This is the fixed jaw's seat on a sheet-panel gripper, 24 a year. Measure rearward from the panel's edge, sideways from the grip line, and up from the panel's top face. The arm's 3 mm floor ends 16 mm back, between heights 3 and 6; a tongue on it, from 4.5 to 11 mm sideways, reaches 5 mm further forward. A replaceable pad, 10 mm wide and 3 mm thick, lies on the panel's level with an M3 screw 5.5 mm back. The moving jaw, 10 mm wide, rises under it, and its 6 mm lever comes within 14.3 mm of the edge plane. A 5 mm guide rod enters 11 mm sideways at height 2.6. The seat must stop the panel's edge on both sides of the jaws. The pad pushes up with at most 132 N; a gusset supports the seat 6 mm sideways.

The job needs a level face over the pad and an upright face for the panel's edge, so I start from steel angle, 16 x 16 x 3 mm, sawn to 45 mm. S235 welds to the arm.

The front leg is milled in steps. A window 12.5 mm wide lets the moving jaw through; within it, a 10.2 mm slot keeps the pad from turning on its single screw. What remains on each side stops the panel, from 6.25 mm off the grip line.

The top leg is notched 5 mm deep. The notch clears the lever by 3.3 mm and fits over the arm's tongue, which locates the seat for welding. The strip left is 11 mm wide: 132 N at 6 mm from the gusset bends it at 132 x 6 / 16.5 = 48 MPa.

The rod gets a 5.1 mm hole. The M3 thread is cut after welding, away from heat and spatter.

CAD program (OpenSCAD, mm):

```openscad
/*
Seat angle. Stock angle along z: the top leg lies along x; the front leg, along y, stops the panel's edge on both sides of the pads.

x = 0 is the plane of the panel's edge, y runs down from height 6, and the grip line is at z = 9.
*/

$fn = 96;
eps = 0.01;

SHEET = 3;
TUBE = 25;
SOLE = 2;
ARM_Z = SOLE + 3 * TUBE; // underside
ARM_X = -26;
ARM_FLOOR = ARM_Z + SHEET;
GRIP_Z = ARM_Z - SHEET; // face of the upper pad, which lies under the seat's top leg
PAD_SCREW_D = 3;
ANGLE = 16;
ANGLE_LEN = 45;
ANGLE_Y = -9;
ANGLE_X = ARM_X - ANGLE;
// the top leg's notch for the lever, and for the tongue on the arm's nose that locates the seat
NOTCH_DEEP = 5;
NOTCH_Y = 11;
CUT_R = 3.5;
// the pad's tail and its play in the front leg
PAD_X = -31.5;
PAD_WIDE = 10;
PAD_PLAY = 0.2;
PAD_SCREW_AT = 5; // from the tail
// the moving jaw's way through the front leg
WINDOW_WIDE = 12.5;
WINDOW_TOP = 5.5;
// the stop lip on the near side of the pads, and the top leg over it
STOP_H = 9;
STOP_TOP = 5;
// the rod stands just over the grip plane, high on the seat, for a flat panel
GUIDE_D = 5;
GUIDE_Y = 11;
GUIDE_LIFT = 0.1;
GUIDE_Z = GRIP_Z + GUIDE_LIFT + GUIDE_D / 2;
GUIDE_HOLE = 5.1; // through the front leg
NOTCH_OUTLINE = [ // cut from the seat's top leg, in z (along the angle) and x (along the leg)
    [-2 * CUT_R, STOP_TOP],
    [-PAD_WIDE / 2 - ANGLE_Y, STOP_TOP],
    [-PAD_WIDE / 2 - ANGLE_Y, ANGLE - NOTCH_DEEP],
    [NOTCH_Y - ANGLE_Y, ANGLE - NOTCH_DEEP],
    [NOTCH_Y - ANGLE_Y, ANGLE + 2 * CUT_R],
    [-2 * CUT_R, ANGLE + 2 * CUT_R],
];
LEG_STEPS = [ // start and end along z, height left of the front leg
    [-eps, -ANGLE_Y, STOP_H],
    [-ANGLE_Y - WINDOW_WIDE / 2, -ANGLE_Y + WINDOW_WIDE / 2, WINDOW_TOP],
    [-ANGLE_Y - (PAD_WIDE + PAD_PLAY) / 2, -ANGLE_Y + (PAD_WIDE + PAD_PLAY) / 2, SHEET],
];
SEAT_SCREW = [PAD_X - PAD_SCREW_AT - ANGLE_X, 0, -ANGLE_Y];
SEAT_ROD = [0, ARM_FLOOR - GUIDE_Z, GUIDE_Y - ANGLE_Y];

module stock() {
    linear_extrude(ANGLE_LEN) {
        square([ANGLE, SHEET]);
        square([SHEET, ANGLE]);
    }
}

module notch() {
    translate([0, -eps, 0])
        rotate([0, -90, -90])
            linear_extrude(SHEET + 2 * eps)
                offset(r = CUT_R) offset(delta = -CUT_R)
                    polygon(NOTCH_OUTLINE);
}

// The rod's hole ends at the front leg's inner face, also where it runs into the top leg.
module rod_hole() {
    difference() {
        translate(SEAT_ROD - [eps, 0, 0])
            rotate([0, 90, 0])
                cylinder(d = GUIDE_HOLE, h = SHEET + 2 * eps);
        translate([SHEET, 0, 0])
            cube([ANGLE, SHEET, ANGLE_LEN]);
    }
}

module seat() {
    difference() {
        stock();
        notch();
        for (step = LEG_STEPS)
            translate([-eps, step[2], step[0]])
                cube([SHEET + 2 * eps, ANGLE, step[1] - step[0]]);
        translate(SEAT_SCREW - [0, eps, 0])
            rotate([-90, 0, 0])
                cylinder(d = PAD_SCREW_D, h = SHEET + 2 * eps); // M3, for the upper pad
        rod_hole();
    }
}

seat();
```
